Between the shoulder blades of a powered lifting suit sits a flat controller case. Its base exists; design the cover. Coordinates are in mm in the suit's frame: x toward the head, y across, z away from the back.

- The base's upper face is at z 311. Its outline runs from x 326 to 438 and from y −78 to 78, with 28 mm corners. The cover should end flush with it.
- M3 screws come up through the base at x 340 and 372, y ±41.
- A circuit board, 50 × 60 mm, is centred at (393, 0), its upper face at z 317.6. Leave at least 12 mm above it for plugs and wires.
- Two 3.5 mm cables enter through the base at x 362, y ±68, and lie on it.
- The case is behind the wearer's neck, so keep it low and without sharp edges.
- It is knocked in vans and wiped clean. 100 a year.

Only the board needs height, so the cover is low at the rim and raised in the middle. The outer deck is at z 322, which gives the cables 9 mm. A hump of 74 × 92 mm over the board rises to z 334, with 14.4 mm inside above the board. Its sides slope in by 4 mm, and its top edges are rounded, as is the deck's rim with 5 mm, so that it slides off whatever it strikes.

At 100 a year it is printed in PA12 powder, which needs no tool and is tough enough for knocks. The wall is 2 mm, and slightly more on the hump's slopes.

Four 8 mm posts stand over the base's screws and run up into the roof. Each has a 4 mm hole, 7 mm deep, for a melted-in M3 insert. The screws come from below, so the outside has no holes to let in dirt.

The part in build123d (millimetres):

```python
"""Case lid."""

from build123d import *

WALL = 2
BOX_EDGE = 3
POST_D, INSERT_D, INSERT_L = 8, 4, 5  # for M3 heat-set inserts
YOKE_Z = (242, 309)
CASE_X, CASE_Y, CASE_CORNER_R = (326, 438), 78, 28
CASE_FLOOR, CASE_RIM, CASE_DECK, CASE_TOP = YOKE_Z[1] + WALL, 316, 322, 334
HUMP_X, HUMP_Y = (358, 432), 46
CASE_SCREWS = [(x, s * 41) for x in (340, 372) for s in (-1, 1)]


def rounds(spots, d, z0, z1, frame=Location()):
    """Cylinders from z0 to z1: posts, or holes when subtracted."""
    return [frame * Solid.make_cylinder(d / 2, abs(z1 - z0), Plane((x, y, min(z0, z1)))) for x, y in spots]


def slab(x, half_y, z, radius, inset=0):
    with BuildSketch(Plane.XY.offset(z), mode=Mode.PRIVATE) as outline:
        with Locations((sum(x) / 2, 0)):
            RectangleRounded(x[1] - x[0] - 2 * inset, 2 * (half_y - inset), radius - inset)
    return outline.sketch.face()


def shell(inset):
    with BuildPart(mode=Mode.PRIVATE) as solid:
        extrude(slab(CASE_X, CASE_Y, CASE_FLOOR, CASE_CORNER_R, inset), CASE_DECK - inset - CASE_FLOOR)
        fillet(solid.edges().group_by(Axis.Z)[-1], CASE_DECK - CASE_RIM - 1 - inset)
        loft([slab(HUMP_X, HUMP_Y, CASE_DECK - inset, 12, inset), slab(HUMP_X, HUMP_Y, CASE_TOP - inset, 12, inset + 4)], ruled=True)
        fillet(solid.edges().group_by(Axis.Z)[-1], BOX_EDGE - inset / 2)
    return solid.part

with BuildPart() as lid:
    add(rounds(CASE_SCREWS, POST_D, CASE_FLOOR, CASE_TOP))
    add(shell(WALL / 2), mode=Mode.INTERSECT)
    add(shell(0) - shell(WALL))
    add(rounds(CASE_SCREWS, INSERT_D, CASE_FLOOR, CASE_FLOOR + INSERT_L + 2), mode=Mode.SUBTRACT)

result = lid.part
```
